- Carries a gimbal motor on the end of an arm; two per gimbal, 100,000 a year.
- Datum: motor axis and front rim. Depths run backward; the arm lies at 180°.
- Rotor: 48 mm across, turning 0.4 mm in front; its steel ring, 46.1 mm across, reaches 0.5 mm deep. Its shaft carries an encoder magnet 19 mm across, from 9.5 to 12 mm deep.
- Stator carrier: flange 36.94 mm across, seated at 8.8 mm, with M2.5 threads 16 mm out every 60°. Those at 60, 180 and 300° hold it; the others take the rear cap's screws.
- Arm's tongue: 22 x 11.5 mm, front face at the rim, end 26.5 mm from the axis with 4 mm corners. M2.5 threads at 31.5 and 42 mm, 8.3 mm to either side.
- Driver board: 39.6 mm across, seated at 12.4 mm, M2 screws 16.5 mm out at 30, 150 and 270°.
- A cable plug passes a 7.5 mm hole 35 mm out, at 180°; motor leads pass a 5.2 mm one 16 mm out, at 90°.
- Tipping moment at 2 g: 11 N m.

At 100,000 a year this cup with a lug is a die casting in A380. Only the mouth, the carrier's seat, the tongue's bay and the driver board's recess, whose walls have no draft, are milled, and the holes drilled.

The outside is 49 mm across and 13.5 mm deep, drafted 1.5°. The mouth is bored to 46.6 mm for the first millimetre, which clears the steel ring by 0.25 mm. A 3 mm web carries the stator, in a 37 mm seat. The encoder magnet turns in the web's 20 mm hole, 0.5 mm clear all round. A groove cored round that seat keeps the walls even.

The lug is 25 mm wide and reaches 47 mm from the axis. Its bay is 22.1 mm wide and leaves a 2 mm floor behind the tongue. The 11 N m tips the housing about the tongue's end and pulls each outer screw with about 320 N, well within an M2.5.

The board lies in a shallow recess in the back, on three seats between three posts for the cap's screws.

The part in CadQuery (millimetres):

```python
"""Motor housing."""

import cadquery as cq
from math import cos, hypot, radians, sin, sqrt, tan

STACK_Z = (-0.5, 12.5)
FLANGE_SEAT = 37
FLANGE_Z = (-8.8, -4.8)
CASE_D, CASE_H, CASE_EDGE = 49, 13.5, 0.4
CASE_BORE, CASE_FLOOR = 46.6, -7.8
CASE_DRAFT = 1.5
CAST_R = 0.8
CAST_BORE = (46, 45.2)  # as cast, at the mouth and at the floor
CORED_RING = (39.4, -10.3)  # inside and floor of the groove round the carrier's seat, which keeps the casting's walls even
WEB_Z, WEB_HOLE = -11.8, 20  # the housing's floor, from below
BOLT_R = 16
TIE_ANGLES, CARRIER_ANGLES = (0, 120, 240), (60, 180, 300)  # cap screws; carrier screws
LEAD_ANGLE, LEAD_HOLE = 90, 5.2  # passes the phase leads with their plug
DRIVER_D, DRIVER_Z, POST_D = 39.6, -12.4, 5.2
DRIVER_SCREW_R, DRIVER_ANGLES = 16.5, (30, 150, 270)
LUG_W, LUG_REACH = 25, 47  # the housing's lug, which takes the arm's tongue
TONGUE_END, TONGUE_R = 26.5, 4
LUG_SCREWS = (31.5, 42)
LUG_SCREW_Y = 8.3
WIRE_HOLE_AT, WIRE_HOLE = 35, 7.5  # every hole on a harness's way passes its plug
SLIDE_PLAY = 0.1
ARM_W = 22
ARM_T = 11.5


def polar(radius, angle):
    return radius * cos(radians(angle)), radius * sin(radians(angle))


def around(radius, angles):
    return [polar(radius, angle) for angle in angles]


CARRIER_SEAT = [(FLANGE_SEAT / 2 + 0.3, CASE_FLOOR), (FLANGE_SEAT / 2, CASE_FLOOR - 0.3), (FLANGE_SEAT / 2, FLANGE_Z[0]), (WEB_HOLE / 2, FLANGE_Z[0])]
CORED_GROOVE = [(CAST_BORE[1] / 2 - 0.15, CORED_RING[1]), (CORED_RING[0] / 2 + 0.15, CORED_RING[1]), (CORED_RING[0] / 2, CASE_FLOOR)]
FLUX_RELIEF = STACK_Z[0] - 0.5  # the housing is bored this deep to clear the flux ring
CASE_INSIDE = [(0, 0), (CASE_BORE / 2, 0), (CASE_BORE / 2, FLUX_RELIEF), (CAST_BORE[0] / 2, FLUX_RELIEF), (CAST_BORE[1] / 2, CASE_FLOOR), *CORED_GROOVE,
               *CARRIER_SEAT, (WEB_HOLE / 2, -CASE_H), (0, -CASE_H)]
LUG_HOLES = [(-x, y) for x in LUG_SCREWS for y in (-LUG_SCREW_Y, LUG_SCREW_Y)]


def lobed_disc(diameter, angles, radius, lobe, corner, height):
    """A disc into whose rim round-ended lobes reach, their ends centred at that radius."""
    disc = cq.Workplane("XY").circle(diameter / 2).extrude(height)
    for angle in angles:
        disc = disc.cut(
            cq.Workplane("XY").moveTo(*polar(radius + 5, angle)).slot2D(10 + lobe, lobe, angle).extrude(height)
        )
    return (
        disc.edges("|Z")
        .filter(lambda e: abs(hypot(e.Center().x, e.Center().y) - diameter / 2) < 1e-3)
        .fillet(corner)
    )


def keyhole(z, inset=0):
    """The outline of a motor housing or cap, with its lug toward -x."""
    rim, side, end = CASE_D / 2 - inset, LUG_W / 2 - inset, inset - LUG_REACH
    corner, neck = 1.6 - inset, 6.5 + inset
    neck_y = side + neck
    neck_x = -sqrt((rim + neck) ** 2 - neck_y**2)
    x, y = (v * rim / (rim + neck) for v in (neck_x, neck_y))
    return (
        cq.Workplane("XY", origin=(0, 0, z))
        .moveTo(end, corner - side)
        .lineTo(end, side - corner)
        .tangentArcPoint((end + corner, side), relative=False)
        .lineTo(neck_x, side)
        .tangentArcPoint((x, y), relative=False)
        .threePointArc((rim, 0), (x, -y))
        .tangentArcPoint((neck_x, -side), relative=False)
        .lineTo(end + corner, -side)
        .tangentArcPoint((end, corner - side), relative=False)
        .close()
        .val()
    )


# the drafted shell
shell = cq.Solid.makeLoft([keyhole(0), keyhole(-CASE_H, CASE_H * tan(radians(CASE_DRAFT)))], True)
housing = cq.Workplane(obj=shell).faces("<Z").edges().chamfer(CASE_EDGE)

# the turned and cored inside
profile = cq.Sketch().polygon([*CASE_INSIDE, CASE_INSIDE[0]]).vertices(">>Y[1]").fillet(CAST_R).reset()
inside = cq.Workplane("XZ").placeSketch(profile).revolve(360, (0, 0, 0), (0, 1, 0))

# the bay for the arm's tongue
bay_x = (-LUG_REACH - 10, 0.1 - TONGUE_END)
tongue_bay = (
    cq.Workplane("XY")
    .moveTo(sum(bay_x) / 2, 0)
    .rect(bay_x[1] - bay_x[0], ARM_W + SLIDE_PLAY)
    .extrude(-ARM_T)
    .edges("|Z")
    .fillet(TONGUE_R)
)

# The room for a driver board, between three posts.
driver_bay = lobed_disc(DRIVER_D + 0.8, TIE_ANGLES, BOLT_R, POST_D, 1.6, CASE_H + DRIVER_Z).translate((0, 0, -CASE_H))
# The same, less the three seats on which the board lies.
driver_relief = lobed_disc(
    DRIVER_D + 0.8, TIE_ANGLES + DRIVER_ANGLES, BOLT_R, POST_D, 1.6, WEB_Z - DRIVER_Z
).translate((0, 0, DRIVER_Z))

housing = housing.cut(inside).cut(tongue_bay).cut(driver_bay).cut(driver_relief)

# the holes in the web and the lug
top = cq.Workplane("XY")
web_underside = cq.Workplane(cq.Plane((0, 0, WEB_Z), (1, 0, 0), (0, 0, -1)))
result = (
    housing.copyWorkplane(top)
    .pushPoints(around(BOLT_R, TIE_ANGLES))
    .hole(2.7)
    .copyWorkplane(web_underside)
    .pushPoints(around(BOLT_R, CARRIER_ANGLES))
    .cskHole(2.7, 5.6, 90)
    .copyWorkplane(top)
    .pushPoints(around(DRIVER_SCREW_R, DRIVER_ANGLES))
    .hole(2)
    .copyWorkplane(top)
    .pushPoints([polar(BOLT_R, LEAD_ANGLE)])
    .hole(LEAD_HOLE)
    .copyWorkplane(top)
    .pushPoints(LUG_HOLES)
    .hole(2.7)
    .copyWorkplane(top)
    .pushPoints([(-WIRE_HOLE_AT, 0)])
    .hole(WIRE_HOLE)
)
```
